- Frame of a panel-clamping pin unit; joins an air cylinder to a pin at right angles and carries the linkage.
- Datum: cylinder joint x = 0, body at −x; y from cylinder axis toward panel; z from middle plane.
- Cylinder: 32 mm nose, 9 mm long; four M6 on a 50 mm square; 20 mm rod.
- Two 13 mm rollers need guiding along y = 0, x = −51 to −33, |z| = 8.1 to 16.1.
- Crank: 22 mm wide, 10 mm pivot at (−42, 22), sweeping to x = −21.7.
- Guide pin: 8 mm, at (−65.5, 43).
- Hook: 8 mm thick, on the middle plane, working up through the arm into the panel pin; from y = 40 to 52.5 it sweeps x = −77.5 to −57.5.
- Panel pin: axis x = −69.5, 28 mm spigot entering 4.5 mm at y = 52.5; 2.5 mm dowel at x = −75.1, z = −15.5. Seat: four M5, ±14.4 × ±17.
- Two thin plates hang at y = 45.5.
- Fixture, y = −33: M8 at x = −10 and −35, z = ±15; 6 mm dowels midway. Sides: M8 at x = −10, y = ±15.
- Sheet cover, 1.5 mm: six M4, four on top at x = −28 and −42, z = ±17.5, two in the arm's end at y = 44, z = ±9.5. A tab lies behind its nose at the screw on the +z side. Its sides are 56 mm apart inside and end at x = −20.5.
- Loads: 2.2 kN sideways, 19 mm above the top; 3.2 kN on the pivot.
- 1,000 a year, in weld spatter.

Every neighbour needs a true position relative to the same datum, so one solid block is milled from C45 and blackened. Steel lets the rollers run directly on the body.

- A 22.2 mm pocket leaves 0.1 mm each side of the crank. It runs from x = −21 out through the front, so one cutter direction clears the crank. The roller tracks are cut from the side and the hook's way from the top.
- The cheeks are 11.4 mm thick. Roller tracks, 13.06 mm wide, go right through them and open to the front with a lead-in.
- The flange is 66 mm wide for the cylinder bolts. The neck needs only 45 mm.
- The arm under the pin is 17.5 mm deep at its sides. The side load bends it by 2,200 × 28 = 61 N·m, about 80 MPa beside the pin's bore.
- That bore is 28 mm for 7 mm, then 26 mm. The step carries the thin plates.
- The guide pin is pressed into about 10 mm of metal each side.

The part in build123d (millimetres):

```python
"""Body."""

from math import cos, hypot, radians, sin, tan
from build123d import *

def polar(length, angle, start=(0, 0)):
    return (start[0] + length * cos(radians(angle)), start[1] + length * sin(radians(angle)))


def four(a, b):
    return [(a, b), (-a, b), (-a, -b), (a, -b)]


TAP_DRILL = {2: 1.6, 2.5: 2.05, 3: 2.5, 4: 3.3, 5: 4.2, 6: 5, 8: 6.8}
DRILL_POINT = 140
LEAD_IN = 0.5
HOLE_BREAK = 0.3
DOWEL_PRESS = 0.02  # off the holes of pressed dowels
STROKE = 16
SPARE_STROKE = 1.5  # left beyond that for tolerances and wear
BOLT_AT = 25
NOSE_D = 32
FLANGE_W, FLANGE_L, FLANGE_TOP = 66, 20, 37
BODY_W, BODY_BOTTOM, BODY_TOP, FOOT_L = 45, -33, 52.5, 45
SLOPE_FOOT = (-2.5, 32, 5)  # a 45 degree slope rises from this rounded corner to the top
ARM_END, ARM_EDGE, ARM_UNDER, CHEEK_FRONT, CHEEK_KNEE, NOTCH_R = -95, 1.5, 35, -53, -19, 8.5
TAB_STEP_Z = 2  # from here up, the arm's end is set back for the tab of the cover's upper side
LEDGE_W, LEDGE_L, LEDGE_END = 55.4, 6, -22  # backs the rear edges of the cover's sides
MOUNT_X, MOUNT_Z, DOWEL_D, DOWEL_DEPTH = (-10, -35), 15, 6, 10  # four M8 and two 6 H7 for the fixture
DOWEL_PILOT, DOWEL_DRILLED, DOWEL_BREAK = 5.8, 11.5, 0.15
SIDE_X, SIDE_Y, MOUNT_THREAD, MOUNT_DRILLED = -10, 15, 10, 13.5  # two M8 each side
POCKET_W, POCKET_Y, POCKET_FLOOR, POCKET_R = 22.2, (-13, 40), -21, 10
POCKET_LEAD_END = 24  # of the lead-in on each cheek
ROD_HOLE, NOSE_SEAT_DEPTH = 21.5, 10
BOLT_THREAD, BOLT_DRILLED, TOP_THREAD, TOP_DRILLED = 13.5, 16.5, 11, 14
NOSE_SCREW, NOSE_THREAD, NOSE_DRILLED = (44, 9.5), 8, 10.5  # two M4 hold the cover's nose on the arm's end
MID = FLANGE_W / 2
PIN_X = -69.5
SPIGOT_D = 28
SPIGOT_SEAT_DEPTH, HOOK_WAY_D = 7, 26  # the shield plates hang on the step between these bores
CLOCK_D = 2.5
CLOCK_AT = 16.5
CLOCK_WAY = 110
CLOCK_DEPTH = 5.5
CLOCK_PILOT = 2.3
CLOCK_DRILLED = 7
SEAT_SCREW = (14.4, 17)
CLOCK = polar(CLOCK_AT, CLOCK_WAY)
PIVOT = (-42, 22)
PIVOT_D = 10
CRANK_OPEN = -22  # the slotted arm's lean with the rod out
ROLLER_D, TRACK_PLAY = 13, 0.06  # one roller drives the crank; two run in tracks in the cheeks and take its side thrust off the rod
GUIDE, GUIDE_D = (-65.5, 43), 8  # pressed into the arm on both sides of the panel pin's bore
GUIDE_HOLE = GUIDE_D - DOWEL_PRESS
CROSS_X = PIVOT[0] + PIVOT[1] * tan(radians(CRANK_OPEN))
TRACK_END = CROSS_X + STROKE + SPARE_STROKE + 0.2
COVER_T = 1.52
COVER_SCREW_X = (-28, -42)
COVER_SCREW_Z = 17.5


def outline(corners):
    """A face from corners (x, y) or (x, y, radius)."""
    face = Face(Wire.make_polygon([c[:2] for c in corners]))
    for corner in corners:
        if len(corner) > 2:
            face = face.fillet_2d(corner[2], [min(face.vertices(), key=lambda v: hypot(v.X - corner[0], v.Y - corner[1]))])
    return face if face.normal_at().Z > 0 else -face


def section(corners):
    """Half the section of a round piece, from corners (radius, z)."""
    return Plane.XZ * outline(corners)


def drilled(*steps, point=DRILL_POINT, edge=HOLE_BREAK):
    """A hole down from z = 0 in steps (diameter, depth), with a broken edge and the drill's point."""
    corners, top = [(0, 0), (steps[0][0] / 2 + edge, 0)][:2 if edge else 1], edge
    for d, depth in steps:
        corners += [(d / 2, -top), (d / 2, -depth)]
        top = depth
    corners.append((0, -top - steps[-1][0] / 2 / tan(radians(point / 2))))
    return Solid.revolve(section(corners), 360, Axis.Z)


def tapped(d, thread, depth, edge=HOLE_BREAK):
    return drilled((d, thread), (TAP_DRILL[d], depth), edge=edge)


def facing(at, out):
    return Location(Plane(origin=at, z_dir=out))


def neck_corners():
    slope_top = (SLOPE_FOOT[0] - (BODY_TOP - SLOPE_FOOT[1]), BODY_TOP)
    return [(0, BODY_BOTTOM), (0, SLOPE_FOOT[1]), SLOPE_FOOT, slope_top, (ARM_END + ARM_EDGE, BODY_TOP), (ARM_END, BODY_TOP - ARM_EDGE), (ARM_END, ARM_UNDER),
            (CHEEK_FRONT, ARM_UNDER, NOTCH_R), (CHEEK_FRONT, CHEEK_KNEE - FOOT_L - CHEEK_FRONT, NOTCH_R), (-FOOT_L, CHEEK_KNEE, NOTCH_R), (-FOOT_L, BODY_BOTTOM)]


def flange_corners():
    slope_top = (SLOPE_FOOT[0] - (FLANGE_TOP - SLOPE_FOOT[1]), FLANGE_TOP)
    return [(0, BODY_BOTTOM), (0, SLOPE_FOOT[1]), SLOPE_FOOT, slope_top, (-FLANGE_L, FLANGE_TOP), (-FLANGE_L, BODY_BOTTOM)]


def ledge_corners():
    front = -FLANGE_L - LEDGE_L
    return [(-FLANGE_L / 2, FLANGE_TOP), (front, FLANGE_TOP), (front, LEDGE_END + LEDGE_L), (-FLANGE_L, LEDGE_END, NOTCH_R), (-FLANGE_L, BODY_BOTTOM), (-FLANGE_L / 2, BODY_BOTTOM)]


def pocket_corners():
    return [(y, z, POCKET_R) for y, z in ((POCKET_Y[0], -POCKET_W / 2), (POCKET_Y[1], -POCKET_W / 2), (POCKET_Y[1], POCKET_W / 2), (POCKET_Y[0], POCKET_W / 2))]


def pocket_lead_corners():
    """The lead-in between the cheeks, (x, z)."""
    half = [(CHEEK_FRONT, POCKET_W / 2 + LEAD_IN), (CHEEK_FRONT + 2 * LEAD_IN, POCKET_W / 2 - LEAD_IN)]
    return half + [(x, -z) for x, z in reversed(half)]


def track_corners():
    """Open to the front, with a lead-in."""
    half = (ROLLER_D + TRACK_PLAY) / 2
    upper = [(CHEEK_FRONT - LEAD_IN, half + 2 * LEAD_IN), (CHEEK_FRONT + LEAD_IN, half), (TRACK_END + half, half, ROLLER_D / 2 - LEAD_IN)]
    return upper + [(x, -y, *r) for x, y, *r in reversed(upper)]


def body_holes():
    """Each family of holes, as points on the face that they enter."""
    return {
        "mount": [(x, BODY_BOTTOM, z) for x in MOUNT_X for z in (MOUNT_Z, -MOUNT_Z)],
        "dowel": [(sum(MOUNT_X) / 2, BODY_BOTTOM, z) for z in (MOUNT_Z, -MOUNT_Z)],
        "upper side": [(SIDE_X, y, MID) for y in (SIDE_Y, -SIDE_Y)],
        "lower side": [(SIDE_X, y, -MID) for y in (SIDE_Y, -SIDE_Y)],
        "bolt": [(0, y, z) for y, z in four(BOLT_AT, BOLT_AT)],
        "seat": [(PIN_X + x, BODY_TOP, z) for x, z in four(*SEAT_SCREW)],
        "clock": [(PIN_X + CLOCK[0], BODY_TOP, -CLOCK[1])],
        "cover": [(x, BODY_TOP, z) for x in COVER_SCREW_X for z in (COVER_SCREW_Z, -COVER_SCREW_Z)],
        "nose": [(ARM_END + COVER_T, *NOSE_SCREW), (ARM_END, NOSE_SCREW[0], -NOSE_SCREW[1])],
    }


holes, mount = body_holes(), tapped(8, MOUNT_THREAD, MOUNT_DRILLED)
with BuildPart() as body:
    extrude(outline(neck_corners()), BODY_W / 2, both=True)
    extrude(outline(flange_corners()), MID, both=True)
    extrude(outline(ledge_corners()), LEDGE_W / 2, both=True)
    extrude(Plane.YZ.offset(POCKET_FLOOR) * outline(pocket_corners()), ARM_END, mode=Mode.SUBTRACT)
    extrude(outline(track_corners()), BODY_W / 2, both=True, mode=Mode.SUBTRACT)
    extrude(Plane.XZ * outline(pocket_lead_corners()), -POCKET_LEAD_END, mode=Mode.SUBTRACT)
    with Locations([facing((CHEEK_FRONT, POCKET_LEAD_END, side * (POCKET_W / 2 - LEAD_IN)), (1, 0, 0)) for side in (1, -1)]):
        Cone(2 * LEAD_IN, 0, 2 * LEAD_IN, align=(Align.CENTER, Align.CENTER, Align.MIN), mode=Mode.SUBTRACT)
    with Locations((ARM_END, BODY_TOP, TAB_STEP_Z)):
        Box(COVER_T, BODY_TOP - ARM_UNDER, BODY_W / 2, align=(Align.MIN, Align.MAX, Align.MIN), mode=Mode.SUBTRACT)
    with Locations(facing((0, 0, 0), (1, 0, 0))):
        add(drilled((NOSE_D, NOSE_SEAT_DEPTH), (ROD_HOLE, 1 - POCKET_FLOOR), point=180, edge=LEAD_IN), mode=Mode.SUBTRACT)
    with Locations(facing((PIN_X, BODY_TOP, 0), (0, 1, 0))):
        add(drilled((SPIGOT_D, SPIGOT_SEAT_DEPTH), (HOOK_WAY_D, BODY_TOP - ARM_UNDER + 1), point=180, edge=LEAD_IN), mode=Mode.SUBTRACT)
    for at, d in ((PIVOT, PIVOT_D), (GUIDE, GUIDE_HOLE)):
        with Locations([facing((*at, side * BODY_W / 2), (0, 0, side)) for side in (1, -1)]):
            add(drilled((d, BODY_W / 2), point=180), mode=Mode.SUBTRACT)
    for name, out, hole in (("mount", (0, -1, 0), mount), ("upper side", (0, 0, 1), mount), ("lower side", (0, 0, -1), mount),
                            ("dowel", (0, -1, 0), drilled((DOWEL_D, DOWEL_DEPTH), (DOWEL_PILOT, DOWEL_DRILLED), edge=DOWEL_BREAK)),
                            ("clock", (0, 1, 0), drilled((CLOCK_D - DOWEL_PRESS, CLOCK_DEPTH), (CLOCK_PILOT, CLOCK_DRILLED), edge=DOWEL_BREAK)),
                            ("bolt", (1, 0, 0), tapped(6, BOLT_THREAD, BOLT_DRILLED)), ("nose", (-1, 0, 0), tapped(4, NOSE_THREAD, NOSE_DRILLED)),
                            ("seat", (0, 1, 0), tapped(5, TOP_THREAD, TOP_DRILLED)), ("cover", (0, 1, 0), tapped(4, TOP_THREAD, TOP_DRILLED))):
        with Locations([facing(at, out) for at in holes[name]]):
            add(hole, mode=Mode.SUBTRACT)

result = body.part
```
